A robot's rear bumper is a flat 2 mm aluminium sheet with lips bent down along its rear edge. Each end of it forms a wing, and the lip is interrupted 150 mm from the robot's middle, so the sheet alone would fold there. A stiffener is wanted under each wing.
- It joins the sheet's flat underside for good, before painting, and bridges the gap at 150 mm. The wing's front edge is straight, runs across the robot and is free beyond 133 mm from the middle.
- Load: 100 N straight down, 230 mm from the middle and 6 mm behind that front edge.
- Switch leads hang under the sheet and come to 4 mm behind the front edge.
- Nothing may hang more than 22 mm below the sheet's underside.
- Quantity: 200 a year.

At the gap the load has an 80 mm arm, so the stiffener must carry 8 N m. A flat strip would add little; depth is what counts, and there are 22 mm of it.

I bend an angle from 2 mm 5052, the sheet's own alloy, so that it can be welded and painted with it. One leg hangs 20 mm down, flush with the front edge, where it takes only 2 of the 4 mm ahead of the leads. The other leg lies 13 mm back under the sheet, and beyond the bend it leaves 9 mm of flat. That is too narrow for spot welds, which in 2 mm aluminium are about 7 mm wide and need some 10 mm from their centre to an edge. So the leg is TIG-welded in short runs, along its rear edge and in the groove between bend and sheet. This section has a modulus of about 190 mm³, so 8 N m gives 42 MPa against a yield of 193, or about 65 where welding has softened it. For this the sheet need only keep the angle from bending sideways.

It is 184 mm long and bridges the gap with a good length on either side. The hanging leg's lower corners are rounded to 5 mm, since hands reach under there.

The model, in build123d:

```python
"""Bumper rib, the way up that it is fitted.

x = 0 is the rib's middle, 122 mm from the robot's middle; y = 0 is the wing's front edge, with +y forward; z = 0 is the sheet's underside.
"""

from build123d import *

STRIP = 2
RIB_LONG = 184
UP = (0, 0, 1)


def bent(points, t, r):
    """The section of a bent sheet: one face runs through points, the metal lies to its left, r is the inside radius."""
    face = [Vector(p) for p in points]
    lefts = [Vector(UP).cross(b - a).normalized() for a, b in zip(face, face[1:])]
    other = [p + (a + b) * (t / (1 + a.dot(b))) for p, a, b in zip(face, lefts[:1] + lefts, lefts + lefts[-1:])]
    with BuildSketch(mode=Mode.PRIVATE) as section:
        Polygon(*face, *other[::-1], align=None)
        for p, q, a, b in zip(face[1:], other[1:], lefts, lefts[1:]):
            outer, inner = (p, q) if a.cross(b).Z > 0 else (q, p)
            fillet(section.vertices().sort_by_distance(inner)[0], r)
            fillet(section.vertices().sort_by_distance(outer)[0], r + t)
    return section.sketch


def fold(plane, points, t, long, r=None):
    """Adds a bent sheet whose section lies in plane."""
    extrude(plane * bent(points, t, r or t), amount=long, dir=plane.z_dir)


with BuildPart() as rib:
    fold(Plane.YZ.offset(-RIB_LONG / 2), [(0, -20), (0, 0), (-13, 0)], STRIP, RIB_LONG)
    fillet(rib.edges().filter_by(Axis.Y).group_by(Axis.Z)[0], 5)

result = rib.part
```
